Design the body that joins motor, front bearing and gear in a robot's joint drive. Datum: the link's rim, z 0, with the gear toward +z.

- The link's bore is Ø78 below the rim.
- Gear Ø90, pilot bore Ø74. Its back face is 4.5 above the rim. Inside the pilot its thin wall starts at z 6.9, with an open Ø49.8 cup in the middle.
- Twelve M3 screws at radius 42, every 30° from 15°, pass through gear and body into the link. A 3 mm dowel at 90° clocks the body. Two M3 screws at 0 and 180° hold the gear until then.
- Stator Ø69.96, z −2.5 to −20.5; its windings reach z 1 within Ø65.7.
- Bearing 20 × 32 × 7 at z 3 to 10, thrust up to 107 N, both ways along z.
- A rear plate seats at z −27 with four M2 × 8 screws at radius 37: 15, 105, 195, 300°. It is 3 thick there.
- Gear torque 107 Nm peak; 2,000 a year.

Gear, bearing and stator must share one axis, so the housing is turned from 6061-T6, with the gear's spigot and the bearing seat cut in one chucking. Both have 0.01 of play.

A Ø90 flange, 4.5 thick, lies clamped between gear and link, so the gear's torque passes straight through it. The thin body below carries only the small loads of the motor and the rear plate. It is Ø77.96 outside and Ø70 inside, a wall of 4 that leaves about 1 mm each side of the M2 threads.

The stator stops against a shoulder at z −2.5. A Ø67 relief ahead of it gives the windings 2 mm to the front wall. That wall is 3 thick and ends at z 6, so it clears the gear's thin wall by 0.9. The bearing's boss is only Ø37 and rises into the open cup.

A lip stops the bearing toward the gear. The thrust pulls the other way too, so the outer ring is bonded: 107 N over 704 mm² is 0.15 MPa.

The part in FreeCAD (millimetres):

```python
"""Motor housing 20."""

import math
import FreeCAD as App
import Part
from FreeCAD import Vector

PLAY = 0.04
EDGE = 0.3
LEAD_IN = 0.5
FIT = 0.01
PITCH = {2: 0.4, 2.5: 0.45, 3: 0.5, 4: 0.7, 6: 1}
CLEAR = {2: 2.4, 2.5: 2.9, 3: 3.4, 4: 4.5, 5: 5.5}
BEARINGS = {"6803": (17, 26, 5, 19.9), "6804": (20, 32, 7, 23.8)}  # bore, outside, width, inner ring's outside


def spaced(count, first=0):
    return tuple(first + 360 * k / count for k in range(count))


FLANGE_T, SPIGOT_H, FRONT_WALL_Z = 4.5, 1.5, 3  # motor housing
STACK_Z = -2.5
PLATE_T = 3
PLATE_SCREWS, PLATE_SCREW_L = (15, 105, 195, 300), 8  # uneven, so the plate goes on one way only
KEEPER_SCREWS = spaced(2)  # keep the gear on the housing until the cartridge is in its link
DOWEL_D = 3
RIM_DOWEL_ANGLE = 90

gear = 90
ring_screws = spaced(12, 15)
stator = 70
stack = 18
bearing = "6804"

ring_r = gear / 2 - 3
spigot = gear - 16
body = stator + 8
wall_r = stator / 2 + 2
plate_z = -stack - 12  # the bearing plate's back

UP, DOWN = Vector(0, 0, 1), Vector(0, 0, -1)


def polar(r, angle, z=0):
    return Vector(r * math.cos(math.radians(angle)), r * math.sin(math.radians(angle)), z)


def circle_of(r, angles, z=0):
    return [polar(r, a, z) for a in angles]


def chamfered(corners):
    """An outline of (diameter, z) or (diameter, z, chamfer) as points (radius, z)."""
    points, out = [(c[0] / 2, c[1]) for c in corners], []
    for k, c in enumerate(corners):
        p = points[k]
        if len(c) == 2:
            out.append(p)
        else:
            out += [tuple(a + (b - a) * c[2] / math.dist(p, q) for a, b in zip(p, q)) for q in (points[k - 1], points[(k + 1) % len(points)])]
    return out


def half_section(corners):
    points = [Vector(r, 0, z) for r, z in chamfered(corners)]
    return Part.Face(Part.makePolygon(points + points[:1]))


def drill(shape, places, d, depth, direction=DOWN):
    """Holes into the shape, each from its place along the direction."""
    return shape.cut([Part.makeCylinder(d / 2, depth, at, direction) for at in places])


def tap_drill_depth(thread, depth):
    return depth + 3 * PITCH[thread]


def tap(shape, places, thread, depth, direction=DOWN):
    """Blind threads, with the tap drill's hole under them."""
    shape = drill(shape, places, thread, depth, direction)
    return drill(shape, places, thread - PITCH[thread], tap_drill_depth(thread, depth), direction)


def housing_outline():
    _, outside, width, _ = BEARINGS[bearing]
    back, seat, top = plate_z + PLATE_T, FRONT_WALL_Z + width, FLANGE_T + SPIGOT_H
    return [(stator, back, LEAD_IN), (body - PLAY, back, LEAD_IN), (body - PLAY, 0), (gear, 0, EDGE), (gear, FLANGE_T, EDGE), (spigot - FIT, FLANGE_T),
            (spigot - FIT, top, LEAD_IN), (outside + 5, top), (outside + 5, seat + 1.5, EDGE), (outside - 3, seat + 1.5), (outside - 3, seat), (outside + FIT, seat),
            (outside + FIT, FRONT_WALL_Z, LEAD_IN), (stator - 3, FRONT_WALL_Z), (stator - 3, STACK_Z), (stator, STACK_Z)]


PLATE_THREAD = PLATE_SCREW_L - PLATE_T + 1


def make_motor_housing():
    housing = half_section(housing_outline()).revolve(Vector(0, 0, 0), UP, 360)
    housing = drill(housing, circle_of(ring_r, ring_screws, FLANGE_T), CLEAR[3], FLANGE_T)
    housing = drill(housing, circle_of(ring_r, KEEPER_SCREWS, FLANGE_T), 3, FLANGE_T)
    housing = drill(housing, circle_of(ring_r, [RIM_DOWEL_ANGLE], FLANGE_T), DOWEL_D, FLANGE_T)
    return tap(housing, circle_of(wall_r, PLATE_SCREWS, plate_z + PLATE_T), 2, PLATE_THREAD, UP)


result = make_motor_housing()
Part.show(result)
```
